Please design the clamp that fixes a drone's motor plate to its arm. Two of them sit under each plate, 23 mm either side of the motor's axis.

Take the arm's axis as datum. The arm is a thin aluminium tube, 22 mm outside. The plate's flat underside lies 14 mm above the axis. It has 3.4 mm holes 28 mm apart, centred across the tube, for M3 screws put in from above; their ends reach 9.1 mm below the axis. The plate runs 5 mm past the clamp's centre along the tube, and the clamp should stay under it.

At the inner of the two places a 2 mm dowel, 4 mm long, stands in the top of the tube at the clamp's centre and must be held by the clamp, so that the motor cannot turn round the arm. The pair carries 24 N of upward pull and 0.45 N m about the motor's axis. Crews remove the motor with one hex key. Yearly need: 480.

One hex key from above means no loose nuts, so the thread belongs in the clamp. I mill it from 6061-T6 flat bar, 8 mm along the tube and 35 mm wide, with a flat top for the plate.

The bore is 22.04 mm with chamfered mouths. A 1.8 mm slit on one side lets that side's screw squeeze the tube. Above the axis the screw holes are 3.4 mm clear. Below it they are tapped M3 through ears that reach down 9 mm, which gives at least 8 mm of thread and uses the whole screw.

Between the ears the underside follows a 13.5 mm radius. That leaves about 2.5 mm of metal under the tube and saves the weight of a full block. The ears run into it with 3.5 mm fillets.

A 2.02 mm hole through the top seats the dowel, and the plate closes it. The dowel slides in that hole and could drop into the tube, so retaining compound bonds it to the clamp. In the outer place it stays empty, so one part serves both. The part is anodised, with the threads masked.

The part in CadQuery (millimetres):

```python
"""Tip clamp. Flat on top for the motor plate, round below; its ears are tapped. The arm's axis is z, and y points up."""

import cadquery as cq

M3 = 3
M3_CLEAR = 3.4
LEAD_IN = 0.3
CLAMP_PLAY = 0.04  # play of a tube in its clamp before the screw is tightened
CLOCK_PIN = 2
CLOCK_SEAT = CLOCK_PIN + 0.02
ARM_R = 510
ARM_D = 22
CLAMP_W, CLAMP_SLIT, TIP_CLAMP_EAR = 8, 1.8, 9
CLAMP_EAR = 3.5
ARM_CLAMP_H, ARM_CLAMP_SCREWS = 14, 28
ROOT_CLAMPS = (60, 114)
TIP_CLAMP = 23  # each side of the motor's axis
ARM_PINS = [(ROOT_CLAMPS[1], -90), (ARM_R - TIP_CLAMP, 90)]  # place along the arm and side of its two dowels; the second is this clamp's, under the motor plate


def clock_hole(d, radius, side):
    """A pin's hole from the axis out through one wall."""
    return cq.Workplane("YZ").circle(d / 2).extrude(radius + 1).rotate((0, 0, 0), (0, 0, 1), side)


def lead_ins(bore, width):
    """Chamfers both mouths of a tube's seat."""
    top = cq.Workplane(
        obj=cq.Solid.makeCone(
            bore / 2 + LEAD_IN,
            bore / 2 - LEAD_IN,
            2 * LEAD_IN,
            pnt=cq.Vector(0, 0, width / 2),
            dir=cq.Vector(0, 0, -1),
        )
    )
    return top, top.mirror("XY")


def slit_bore(bore, width):
    """A tube's seat, slit toward +x so that the screw on that side squeezes it."""
    slit = cq.Workplane("XY").box(2 * bore, CLAMP_SLIT, width, centered=(False, True, True))
    return cq.Workplane("XY").circle((bore + CLAMP_PLAY) / 2).extrude(width / 2, both=True).union(slit)


body = (
    cq.Workplane("XY", origin=(0, (ARM_CLAMP_H - TIP_CLAMP_EAR) / 2, 0))
    .box(ARM_CLAMP_SCREWS + 2 * CLAMP_EAR, ARM_CLAMP_H + TIP_CLAMP_EAR, CLAMP_W)
    .edges("|Z")
    .fillet(0.6)
    .union(cq.Workplane("XY").circle(ARM_CLAMP_H - 0.5).extrude(CLAMP_W / 2, both=True))
)
body = (
    body.edges("|Z")
    .edges(
        cq.selectors.BoxSelector(
            (-ARM_CLAMP_H, -TIP_CLAMP_EAR - 0.01, -CLAMP_W),
            (ARM_CLAMP_H, -TIP_CLAMP_EAR + 0.01, CLAMP_W),
        )
    )
    .fillet(3.5)
    .cut(slit_bore(ARM_D, CLAMP_W))
)

screws = cq.Workplane("XZ").pushPoints([(s * ARM_CLAMP_SCREWS / 2, 0) for s in (1, -1)])
body = body.cut(screws.circle(M3_CLEAR / 2).extrude(-ARM_CLAMP_H, combine=False))
body = body.cut(screws.circle(M3 / 2).extrude(ARM_CLAMP_H, combine=False))

for lead_in in lead_ins(ARM_D + CLAMP_PLAY, CLAMP_W):
    body = body.cut(lead_in)

result = body.cut(clock_hole(CLOCK_SEAT, ARM_CLAMP_H, ARM_PINS[1][1]))
```
